- Joins a drone's leg to the middle of its landing skid.
- Datum: the skid's axis; x up the leg, y along the skid, z outward and square to the leg.
- Skid: drawn tube, 12 mm across with a 1 mm wall. It must be replaceable, and must neither turn nor slide.
- Leg: hollow plastic, beginning at x 15. Its pocket is 9.3 mm along y and 12.3 mm along z, centred on z 2, and open to x 45. An M3 screw enters from outside at x 33.
- The leg leans 21.5° from vertical. A hard landing puts 570 N straight up into the skid. A separate brace takes fore-and-aft tipping.
- Hubs with rubber rings sit on the skid and begin 27 mm to each side of the leg's middle.
- Wet grass, grit, -20 to +45 °C.
- 80 a year.

A worn skid has to come out, so the tee grips it with a slit sleeve, while the joint to the leg is permanent. I mill it from 7075-T6 in one piece; a weld between sleeve and spigot would soften this alloy.

The sleeve is 52 mm long, which clears the hubs by 1 mm at each end and spreads the load on a tube with a 1 mm wall. The bore is 12.1 mm. Two M3 screws in ears close the 1 mm slit.

The spigot, 9 × 12 mm, reaches to x 42 and so has 27 mm inside the leg for glue. An M3 thread at x 33 takes the cross screw as a second hold. A shoulder at x 15 carries the leg's end, so landing presses on metal and doesn't shear the glue.

Of the 570 N, 209 N acts across the leg. At 15 mm that is 3.1 N m, or 15 MPa in the spigot.

CAD program (CadQuery, mm):

```python
"""Skid tee. A slit sleeve for the skid, with a spigot that goes up into the leg."""

import math

import cadquery as cq

TUBE_PLAY = 0.1
M3_CLEAR = 3.4
LEG_ROWS = ((15, -8, 8, -8, 11, 3), (24, -8.3, 8.3, -11.5, 13.5, 3), (37, -8.5, 8.5, -19, 15, 3), (200, -8.5, 8.5, -19, 15, 3), (228, -12, 12, -18.5, 15, 3),
            (250, -24, 24, -18, 12, 3), (270, -36, 36, -18.5, 7.5, 3.2), (295, -44, 44, -20, 1.5, 3.4), (322, -45, 45, -23.5, -4.5, 3.5), (333, -42, 42, -24.5, -6.5, 3.5))
SKID_D = 12
TEE_D, TEE_L, TEE_BODY, TEE_EAR, TEE_SLIT, TEE_SCREW = 17, 52, 22, 4.5, 1, (6, -13)
TEE_SPIGOT, TEE_SPIGOT_Z, TEE_PIN_X = (42, 9, 12), 2, 33

length, width, depth = TEE_SPIGOT
ear_end = TEE_SCREW[1] - TEE_EAR
ear_top = -math.sqrt((TEE_D / 2) ** 2 - TEE_EAR ** 2)  # where the ear meets the round sleeve
screws = [(s * TEE_SCREW[0], TEE_SCREW[1]) for s in (1, -1)]

body = (
    cq.Workplane("XZ")
    .moveTo(0, TEE_D / 2)
    .lineTo(LEG_ROWS[0][0], TEE_D / 2)
    .lineTo(LEG_ROWS[0][0], -7.5)
    .lineTo(TEE_EAR, -7.5)
    .lineTo(TEE_EAR, ear_end)
    .lineTo(-TEE_EAR, ear_end)
    .lineTo(-TEE_EAR, ear_top)
    .threePointArc((-TEE_D / 2, 0), (0, TEE_D / 2))
    .close()
    .extrude(TEE_BODY / 2, both=True)
    .edges("|Y")
    .edges(cq.selectors.BoxSelector((-TEE_EAR - 1, -1, -10), (TEE_EAR + 1, 1, -1)))
    .fillet(4.2)
)

tee = (
    cq.Workplane("XZ")
    .circle(TEE_D / 2)
    .extrude(TEE_L / 2, both=True)
    .union(body)
    .union(cq.Workplane("XY").box(length, width, depth).translate((length / 2, 0, TEE_SPIGOT_Z)))
    .cut(cq.Workplane("XZ").circle((SKID_D + TUBE_PLAY) / 2).extrude(TEE_L / 2, both=True))
    .cut(cq.Workplane("XY").rect(TEE_SLIT, TEE_L).extrude(-20))
    .cut(cq.Workplane("YZ").pushPoints(screws).circle(1.5).extrude(TEE_EAR))
    .cut(cq.Workplane("YZ").pushPoints(screws).circle(M3_CLEAR / 2).extrude(-TEE_EAR))
    .cut(
        cq.Workplane("XY", origin=(TEE_PIN_X, 0, TEE_SPIGOT_Z))
        .circle(1.5)
        .extrude(depth / 2, both=True)
    )
)

result = tee
```
